Closing the top of a compass card's float, this shell must displace at least 26 cm³ and weigh no more than 13 g. Taking the joint with the lower shell as datum, that shell offers a flat flange from 56.2 to 60 mm diameter, a hub's 6 mm neck comes up through the middle and ends 17.8 mm above, and a flat carrier ring of the same two diameters is soldered on top of the flange. It works in an alcohol mixture under up to 0.2 bar from outside, next to magnets that it must not disturb; 300 are needed a year.

Outside pressure and low weight both favour a curved shell. The top is a crown of 32 mm radius that runs through a rounded shoulder into a short upright wall, 55 mm across. At the crown's outer edge, 22 mm from the axis and sloping at 30 degrees, 0.2 bar gives only 0.02 × 22 / (2 × 0.3 × sin 30°) = 1.5 MPa.

It is spun from 0.3 mm nickel silver, which solders well and isn't magnetic. The smooth curves suit spinning, and the shell comes to about 11 g for 30 cm³.

The dome rises 16.3 mm above the joint, so 1.5 mm of the neck stands clear. Around the neck the top is flat out to 6 mm radius. The 6.1 mm hole there leaves 0.05 mm all round, which draws the solder in.

At the rim a tight bend of 0.6 mm leaves the flange flat from 56.2 to 60 mm. The lower shell and the carrier are both soldered to that band, one on each face.

CAD program (CadQuery, mm):

```python
"""Float dome. z = 0 is the flange's upper face; the joint with the lower shell is at z = -0.3."""

from math import cos, radians, sin
import cadquery as cq

SOLDER_GAP = 0.05
FLOAT_R, FLOAT_RIM_R, DOME_H, DOME_CROWN, DOME_SWEEP = 27.5, 30, 16, 32, 30
SHELL_T = 0.3
RIM_BEND = 0.6
NECK_D = 6


def on_arc(centre, radius, angle):
    """The point on an arc at an angle from straight up, towards the rim."""
    a = radians(angle)
    return centre[0] + radius * sin(a), centre[1] + radius * cos(a)


r, top = FLOAT_R - SHELL_T, DOME_H - SHELL_T
hub_r = NECK_D / 2 + SOLDER_GAP

# Arc centres and radii of the inside: a crown, a knuckle and a flange
crown = (NECK_D, top - DOME_CROWN)
crown_end = on_arc(crown, DOME_CROWN, DOME_SWEEP)
knuckle_r = (r - crown_end[0]) / (1 - sin(radians(DOME_SWEEP)))
knuckle = on_arc(crown, DOME_CROWN - knuckle_r, DOME_SWEEP)
bend = (FLOAT_R + RIM_BEND, RIM_BEND)

crown_mid = DOME_SWEEP / 2
knuckle_mid = (DOME_SWEEP + 90) / 2

result = (
    cq.Workplane("XZ")
    # outside, from the hub to the rim
    .moveTo(hub_r, DOME_H)
    .lineTo(NECK_D, DOME_H)
    .threePointArc(
        on_arc(crown, DOME_CROWN + SHELL_T, crown_mid),
        on_arc(crown, DOME_CROWN + SHELL_T, DOME_SWEEP),
    )
    .threePointArc(
        on_arc(knuckle, knuckle_r + SHELL_T, knuckle_mid),
        (FLOAT_R, knuckle[1]),
    )
    .lineTo(FLOAT_R, RIM_BEND)
    .threePointArc(on_arc(bend, RIM_BEND, 225), (bend[0], 0))
    .lineTo(FLOAT_RIM_R, 0)
    # inside, back to the hub
    .lineTo(FLOAT_RIM_R, -SHELL_T)
    .lineTo(bend[0], -SHELL_T)
    .threePointArc(on_arc(bend, RIM_BEND + SHELL_T, 225), (r, RIM_BEND))
    .lineTo(r, knuckle[1])
    .threePointArc(on_arc(knuckle, knuckle_r, knuckle_mid), crown_end)
    .threePointArc(on_arc(crown, DOME_CROWN, crown_mid), (NECK_D, top))
    .lineTo(hub_r, top)
    .close()
    .revolve(360, (0, 0), (0, 1))
)
```
